Elbow axle of a palletizing arm, fixed in the lower arm's fork. Sizes in mm from the arm's middle plane, plus to the right.

- Fork ears: 75 to 112 on both sides, bored 65; the right bore widens to 84 beyond 98. The left ear's outer face is 112 across.
- Forearm: taper bearings of 50 bore, outer faces at ±59; a 65 lip seal from -71 to -61. On the right a sleeve, 65 outside and 50 inside, fills 59 to 99, then an M50 nut.
- Levelling rocker: taper bearings of 40 bore, outer faces at 127 and 211, then an M40 nut 9 wide; a 48 lip seal from 115 to 125.
- Spring balancer: bearing of 25 bore from -219.5 to -196.5, then an M25 nut 7 wide; a 35 lip seal from -194.5 to -187.5.
- Loads: forearm 15 kN and 2 kN m sideways; balancer 5.2 kN at -208; links 4.2 kN at 265 and 5.8 kN at 140.
- 1,000 a year.

Three joints share one line, so one shaft carries them all and keeps them aligned. It enters from the left, and from its flange to the right each step is smaller than the last: 65, 50, 48, 40. Every bearing and nut slides over what lies beyond it.

The 65 mm part fills the left ear, carries the seal and ends as a shoulder for the first bearing. A 100 × 10 mm flange with six M8 holes bears on the ear and stops the shaft turning.

The forearm bends the 50 mm seat with about (7.5 + 10.7) kN × 45 mm = 820 N m. Links and balancer can add some 890 N m there, which makes 140 MPa. The links bend the start of the 40 mm seat with 655 N m, or 104 MPa. On the left the balancer's 5.2 kN gives 39 MPa at the root of the 25 mm seat, and a 56 mm neck carries it to the flange.

42CrMo4 leaves a margin for fatigue only if the shoulders' roots are round. Sharp corners where the 50 and 40 mm seats meet their shoulders could treble the 100 MPa or so there. Each root therefore has a radius of 1 mm; the taper bearings' 1.5 mm corners clear it. The peak then stays near 250 MPa. Quenched and tempered, the steel bears some 450 MPa in alternating bending as a polished test bar, but in a turned shaft this thick about a quarter less, some 340 MPa; the 300 MPa or more of sharp corners would come too close to that. The shaft is turned from bar, and the bearing seats and the three seal tracks (65, 48 and 35 mm) are ground.

CAD program (build123d, mm):

```python
"""Elbow shaft."""

import math
from collections import namedtuple
from build123d import *

Holes = namedtuple("Holes", "places d depth kind pitch", defaults=("drill", None))  # kind: drill, flat, sink, ream or tap
Taper = namedtuple("Taper", "bore outside width cone cup")
FLIP = Rot(180, 0, 0)
ORIGIN = (0, 0)


def polar(r, angle, about=ORIGIN):
    return about[0] + r * math.cos(math.radians(angle)), about[1] + r * math.sin(math.radians(angle))


def spaced(count, first=0):
    return [first + 360 * k / count for k in range(count)]


def bolt_circle(d, angles, z=0):
    return [Pos(*polar(d / 2, a), z) for a in angles]


LEAD = 0.8  # lead-in chamfer
PLAY = 0.04  # slip fits, off the shaft
SLIDING = 0.02  # bearing rings that a nut sets or that float: g6 on the shaft, G7 in the bore
LIGHT = 0.014  # press fit of the balancer's bearing: m5 on the shaft
PITCH = {3: 0.5, 4: 0.7, 5: 0.8, 6: 1, 8: 1.25, 10: 1.5, 12: 1.75, 16: 2, 20: 2.5, 24: 3}
CLEAR = {3: 3.4, 4: 4.5, 5: 5.5, 6: 6.6, 8: 9, 10: 11, 12: 13.5, 16: 17.5, 20: 22, 24: 25}
EYE_W = 50
EYE_GAP = 2
EYE_LIP = 10
LINK_BEARING = (25, 52, 20.6)
LINK_SEAL = (35, 47, 7)
STUD_END = 41
CAP_DEPTH = EYE_W - EYE_LIP - LINK_BEARING[2]
BALANCER_BEARING = (25, 52, 23)  # the balancer's eyes have spherical roller bearings, centred on its axis, and align themselves
BALANCER_FACES = (-BALANCER_BEARING[2] / 2 - EYE_LIP, BALANCER_BEARING[2] / 2 + CAP_DEPTH)
BALANCER_MID = -208
BALANCER_Z = BALANCER_MID - BALANCER_FACES[0]
ELBOW_BEARING = Taper(50, 90, 21.75, 20, 17)
ELBOW_SEAL = (65, 90, 10)
ROCKER_BEARING = Taper(40, 80, 19.75, 18, 16)
ROCKER_SEAL = (48, 80, 10)
FORK_OUT = 112
ELBOW_CONE = 59
ROCKER_CONES = (127, 211)
ELBOW_FLANGE, ELBOW_CIRCLE = (100, 10), 84
SINK_D = 11.2


def turned(profile):
    """A profile (r, z) revolved about Z."""
    with BuildPart() as part:
        with BuildSketch(Plane.XZ):
            Polygon(*profile, align=None)
        revolve(axis=Axis.Z)
    return part.part


def pilot_of(holes):
    """Diameter and full depth of the drill that starts these holes."""
    if holes.kind == "tap":
        pitch = holes.pitch or PITCH[holes.d]
        return round(holes.d - pitch, 1), holes.depth + 2 * pitch
    return round(holes.d) - 0.25 if holes.kind == "ream" else holes.d, holes.depth


def drill_holes(groups):
    for holes in groups:
        d, depth = pilot_of(holes)
        step = [(d / 2, holes.depth), (d / 2, depth)] if depth > holes.depth else []
        point = {"flat": 0, "ream": 0.3 * holes.d}.get(holes.kind, 0.3 * d)
        mouth = [(SINK_D / 2, 0), (d / 2, (SINK_D - d) / 2)] if holes.kind == "sink" else [(holes.d / 2, 0)]
        bit = turned([(r, -z) for r, z in [(0, 0), *mouth, (holes.d / 2, holes.depth), *step, (0, depth + point)]])
        add([place * bit for place in holes.places], mode=Mode.SUBTRACT)


def shaft_profile(start, *steps):
    """Outline of a stepped shaft from steps (diameter, end), each outer corner with a lead-in."""
    points, r0, z = [(0, start)], 0, start
    for d, end in (*steps, (0, None)):
        r = d / 2
        lead = LEAD if abs(r - r0) > 1.5 * LEAD else abs(r - r0)
        points += [(r0, z), (r - lead, z), (r, z + lead)] if r > r0 else [(r0, z - lead), (r0 - lead, z), (r, z)]
        r0, z = r, end
    return [p for p, q in zip(points, points[1:] + points[:1]) if math.dist(p, q) > 1e-6]


ELBOW_SHAFT_END = ROCKER_CONES[1] + 12
ELBOW_SHAFT_PROFILE = shaft_profile(BALANCER_Z - STUD_END, (LINK_BEARING[0] + LIGHT, BALANCER_Z - EYE_LIP), (LINK_SEAL[0], BALANCER_Z + EYE_GAP),
                                    (56, -FORK_OUT - ELBOW_FLANGE[1]), (ELBOW_FLANGE[0], -FORK_OUT), (ELBOW_SEAL[0] - PLAY, -ELBOW_CONE),
                                    (ELBOW_BEARING.bore - SLIDING, FORK_OUT), (ROCKER_SEAL[0] - PLAY, ROCKER_CONES[0]),
                                    (ROCKER_BEARING.bore - SLIDING, ELBOW_SHAFT_END))
ELBOW_SHAFT_HOLES = [Holes([p * FLIP for p in bolt_circle(ELBOW_CIRCLE, spaced(6), -FORK_OUT - ELBOW_FLANGE[1])], CLEAR[8], ELBOW_FLANGE[1] + 1)]
profile = ELBOW_SHAFT_PROFILE
holes = ELBOW_SHAFT_HOLES
ROOT_R = 1  # against fatigue; the taper bearings' corners of 1.5 clear it
SEAT_ROOTS = [((ELBOW_BEARING.bore - SLIDING) / 2, -ELBOW_CONE), ((ROCKER_BEARING.bore - SLIDING) / 2, ROCKER_CONES[0])]  # (r, z) at the shoulders

with BuildPart() as part:
    with BuildSketch(Plane.XZ) as half:
        Polygon(*profile, align=None)
        for r, z in SEAT_ROOTS:
            fillet(half.vertices().sort_by_distance((r, z, 0))[0], ROOT_R)
    revolve(axis=Axis.Z)
    drill_holes(holes)

result = part.part
```
